This is the long member of a robot's upper arm, bonded at both ends to toothed flanges. It carries bending of 300 Nm, or 660 Nm for a moment when a brake slips, and about 40 Nm of twist from the weight beyond the elbow. With the upper arm upright and the forearm level, the base joint twists it by up to 330 Nm, or 660 Nm for a moment when its brake slips. Its ends may tilt by no more than 2 mrad to each other at 300 Nm.

Measured from the first flange's shoulder:
- The second flange's shoulder is at 399.7 mm.
- Each flange has a spigot 102.7 mm in diameter and 25 mm long, and a collar 108 mm outside that should run flush.
- A 3 mm pin stands radially out of each spigot, to radius 52.15, centred 19 mm from the shoulder. Both pins must end up in line; the flanges are bonded in a fixture that holds both by their teeth.
- A pipe clip for 108 mm grips the outside near the middle.
- Wires run inside.

Required: 300 a year.

Stiffness sets the wall. A 108 x 3 mm tube in 6063-T6 has a second moment of 1.36 million mm⁴, so 300 Nm tilts its ends by 300 x 0.4 / 94,000 = 1.3 mrad.

The extrusion's bore is 102 mm. I bore only the last 26 mm of each end to 102.8 mm, which leaves 0.05 mm all round the spigot for adhesive and keeps the full wall between. At the bored ends 660 Nm gives about 30 MPa.

The pins need a groove. One keyway, 3.5 mm wide and out to radius 52.6, is extruded along the whole tube, so both pins run in the same groove. It leaves 1.4 mm of wall. 
The groove is left as extruded, and an extrusion of this size scatters by some 0.3 mm in radius and 0.15 mm in the groove's width. With only 0.05 mm at the floor and 0.1 mm in width, some pins would jam, so this groove clears them by 0.45 mm and 0.5 mm. Its play is about 0.55°, so the pins only find the place and the bonding fixture sets the flanges in line. The tube only has to be sawn and bored.

Under that groove 660 Nm of twist gives 660,000 / (2 x 8,660 x 1.4) = 27 MPa of shear, where 6063-T6 yields at about 100. Each bond sees 1.6 MPa from it, which a structural epoxy carries several times over.

CAD program (OpenSCAD, mm):

```openscad
// Upper tube. One keyway runs through it and places both flanges; the bonding fixture sets them in line.

$fn = 180;
eps = 0.01;

UPPER_ARM = 612.7;
LARGE_PORT = 88;
MEDIUM_PORT = 68;
UPPER_TUBE = 54;
UPPER_WALL = 3;
LAP = 25;
LAP_CUT = 0.4;
KEY_D = 3;
KEYWAY = 1.6;  // left as extruded, so it clears the pins by more than the extrusion scatters
KEY_PLAY = 0.5;
SHOULDER_TAPER = 32;  // end of the taper
ELBOW_TAPER = 25;
UPPER_LENGTH = UPPER_ARM - LARGE_PORT - MEDIUM_PORT - SHOULDER_TAPER - ELBOW_TAPER;

module slab(x0, x1, y0, y1, z0, z1) {
    translate([x0, y0, z0])
        cube([x1 - x0, y1 - y0, z1 - z0]);
}

module tube(r, wall, length) {
    bore = r - wall;
    difference() {
        // Corners [radius, z], to be revolved about z.
        rotate_extrude()
            polygon([
                [bore + LAP_CUT, 0], [r, 0], [r, length], [bore + LAP_CUT, length],
                [bore + LAP_CUT, length - LAP - 1], [bore, length - LAP - 2],
                [bore, LAP + 2], [bore + LAP_CUT, LAP + 1]
            ]);
        slab(0, bore + KEYWAY, -(KEY_D + KEY_PLAY) / 2, (KEY_D + KEY_PLAY) / 2, -eps, length + eps);
    }
}

tube(UPPER_TUBE, UPPER_WALL, UPPER_LENGTH);
```
